Datum: floor level at the robot's centre; x sideways, y forward, mm.
- Job: carries the front end of a low hospital robot on two castors, and holds its battery (9.5 kg), scanner and charging block.
- Castors: plates 94 × 76, four 6.6 holes at 76 × 58, centred at x ±148, y 290, top face 128 high. Each pushes up with as much as 1.8 kN, at a point that swings 24 round the centre.
- Below: a steel floor plate, top 33 high, ending at y 208. Two 6 mm walls at x ±110 to ±116 end at y 200.
- Battery tray: M4, 170 × 32 about (0, 246).
- Scanner stand: M4 at (±26, 309). Charging block, hung below: M5 at (±30, 328). Skirt pillars: M4 at (±58, 346).
- Steel bumper lugs have their backs at y 365.5 and x ±218.5.
- Leads cross at x 60, 76 high, and at x −60, 100 high, in 22 mm grommets. Another comes in at x −46, 126 high, through a rubber bush whose 10 mm flange reaches back to y 364.
- 200 a year; wet floors.

The castors' tops lie 95 mm above the floor plate, so the piece is a raised shelf with one leg. I laser-cut it from 6 mm S355 and bend it once, which saves a weld along the most stressed corner. The leg is 400 mm wide and stands at y 200 to 206, on the plate's edge and against the two walls.

With a castor swung forward, the lever to the leg is 314 − 203 = 111 mm, so 1.8 kN gives 200 N m. Half the leg, less its 22 mm lead hole, is 178 mm wide, and the stress is 200,000 / 1,068 = 187 MPa, about half of yield.

The top is 436 mm wide and ends at y 365, with 100 mm corners, so its edge meets the bumper lugs for welding. Six millimetres also gives the castors' M6 screws a full diameter of thread. A notch 14 mm wide in the front edge clears the rubber bush of the bumper's lead, which passes just below. Powder coating keeps mop water off the steel.

The part in CadQuery (millimetres):

```python
"""Front bridge. Carries the front castors, the battery and the scanner. z = 0 is its underside."""

import cadquery as cq

HALF_W, HALF_L, CORNER = 228, 375, 110  # the shell at its lower edge; the front mirrors the rear
LUG_SCREW = (58, 346)
EDGE_LEAD_X = -46
PLATE = 6
PLATE_R = 9
BASE_Z = 27
FLOOR_Z = BASE_Z + PLATE
FRONT_LEG_Y, FRONT_LEG_W, FRONT_BRIDGE_IN, LEG_GROMMETS, BUSH_NOTCH = 200, 400, 10, [(60, 76), (-60, 100)], 14
DROP_HOLE = 22
CASTOR_X = 148
CASTOR_Y = 290
FRONT_CASTOR = (100, 22, 128, 24)  # wheel diameter, tread width, height, trail
CASTOR_BOLTS = (76, 58)
FRONT_CASTOR_H = FRONT_CASTOR[2]
BATTERY_TRAY_BOLTS = (170, 32, (0, 246))
SCANNER_FOOT = (26, 309)
CHARGE_Y = 328
CHARGE_BOLT_X = 30
CLEAR = {3: 3.4, 4: 4.5, 5: 5.5, 6: 6.6, 8: 9, 12: 13.5}


def both(x, y):
    return [(x, y), (-x, y)]


def four(x, y):
    return [(x, y), (-x, y), (-x, -y), (x, -y)]


def pitched(x, y, about=(0, 0)):
    """Four holes x by y apart."""
    return [(about[0] + u, about[1] + v) for u, v in four(x / 2, y / 2)]


root, x = FRONT_LEG_Y + PLATE + PLATE_R + 2, HALF_W - FRONT_BRIDGE_IN
front = HALF_L - FRONT_BRIDGE_IN
leg_end = FLOOR_Z - FRONT_CASTOR_H
bend_y = FRONT_LEG_Y + PLATE + PLATE_R

plate = (
    cq.Workplane("XY", origin=(0, root, 0))
    .box(2 * x, front - root, PLATE, centered=(True, False, False))
    .edges("|Z and >Y")
    .fillet(CORNER - FRONT_BRIDGE_IN)
)

leg = (
    cq.Workplane("YZ")
    .moveTo(root + 10, PLATE)
    .lineTo(bend_y, PLATE)
    .tangentArcPoint((FRONT_LEG_Y, -PLATE_R), relative=False)
    .lineTo(FRONT_LEG_Y, leg_end)
    .lineTo(FRONT_LEG_Y + PLATE, leg_end)
    .lineTo(FRONT_LEG_Y + PLATE, -PLATE_R)
    .tangentArcPoint((bend_y, 0), relative=False)
    .lineTo(root + 10, 0)
    .close()
    .extrude(FRONT_LEG_W / 2, both=True)
)

result = (
    plate.union(leg)
    .copyWorkplane(cq.Workplane("XY", origin=(0, 0, PLATE)))
    .pushPoints([p for at in both(CASTOR_X, CASTOR_Y) for p in pitched(*CASTOR_BOLTS, at)])
    .hole(6, PLATE)
    .pushPoints(both(*LUG_SCREW) + pitched(*BATTERY_TRAY_BOLTS))
    .hole(4, PLATE)
    .pushPoints([(EDGE_LEAD_X, front)])
    .slot2D(2 * BUSH_NOTCH, BUSH_NOTCH, 90)
    .cutBlind(-PLATE)
    .pushPoints(both(*SCANNER_FOOT))
    .hole(CLEAR[4], PLATE)
    .pushPoints(both(CHARGE_BOLT_X, CHARGE_Y))
    .hole(CLEAR[5], PLATE)
    .copyWorkplane(cq.Workplane("XZ", origin=(0, FRONT_LEG_Y, -FRONT_CASTOR_H)))
    .pushPoints(LEG_GROMMETS)
    .hole(DROP_HOLE, PLATE)
)
```
